A small tracked robot has a hull folded from 3 mm aluminium into an open channel, 218 mm wide; this part closes its rear end up to the deck's top, 91 mm above the underside, and keeps rain out. It is also welded, from below, to the aluminium bar across the channel that carries the deck's gasket, whose top is 84.2 mm above the underside. Measured from the centre line (right is positive, seen from behind) and up from the underside, it carries an M16 stop button at (-66, 25), an M16 cable socket at (-15, 25), a 22 mm main switch at (35, 25), an M20 vent for battery gas at (10, 61), and M6 aerials at (-92, 66) and (92, 55). Each is held by a nut from inside on 10 mm of thread, the button must stand a blow from a palm, and 25 panels are needed a year.

The panel must join the channel and its bar tightly and hold six fittings, so I make it a flat plate of 5052, which welds well to the folded hull and needs no seal of its own. It is 3 mm thick like the walls, so both edges of that weld heat alike, and it leaves 7 mm of each fitting's thread for its nut and any collar. The bar is 8 mm thick and draws more heat, so there the arc is held toward the bar.

The weld under the bar comes too close to the vent's nut. The nut is 24 mm across flats, so its corners turn up to 61 + 13.9 = 74.9 mm above the underside, and the bar's lower face is at 84.2 - 8 = 76.2 mm. A 3 mm fillet does not fit in the 1.3 mm between them. The bar's lower edge must therefore get a 3 mm bevel toward the panel, filled with weld and dressed flush at the nut.

The outline is 218 × 91 mm with 2 mm corners. Laser cutting gives outline and holes in one go, with no tooling for 25 a year. The holes follow the threads with a little play: 16.2 mm for button and socket, 22.3 for the switch, 20.3 for the vent and 6.5 for the aerials. Edges are tumbled, because hands reach for the stop and the switch. The panel is powder coated after welding, with its fits masked.

The part in CadQuery (millimetres):

```python
"""Rear panel, seen from behind: x from the centre line, y up, with y = 0 lying 37 mm below the hull's underside; the outer face is at z = 3."""

import cadquery as cq

HULL_W = 218
HULL_BOTTOM = 37
DECK_TOP = 128
SKIN = 3
PANEL_Z, PANEL_HOLE, SWITCH_HOLE = 62, 16.2, 22.3  # 16 and 22 mm panel fittings
STOP_X, SOCKET_X, SWITCH_X = -66, -15, 35  # seen from behind
VENT_HOLE = 20.3
OUTLET_AT = (10, 98)
AERIALS = [(-92, 103), (92, 92)]
AERIAL_HOLE = 6.5


def drilled(points, d):
    return cq.Workplane("XY").pushPoints(points).circle(d / 2).extrude(SKIN)


STOP_AT, SOCKET_AT, SWITCH_AT = ((x, PANEL_Z) for x in (STOP_X, SOCKET_X, SWITCH_X))

panel = (
    cq.Workplane("XY")
    .center(0, (HULL_BOTTOM + DECK_TOP) / 2)
    .rect(HULL_W, DECK_TOP - HULL_BOTTOM)
    .extrude(SKIN)
    .edges("|Z")
    .fillet(2)
    .cut(drilled([STOP_AT, SOCKET_AT], PANEL_HOLE))
    .cut(drilled([SWITCH_AT], SWITCH_HOLE))
    .cut(drilled([OUTLET_AT], VENT_HOLE))
    .cut(drilled(AERIALS, AERIAL_HOLE))
)

result = panel
```
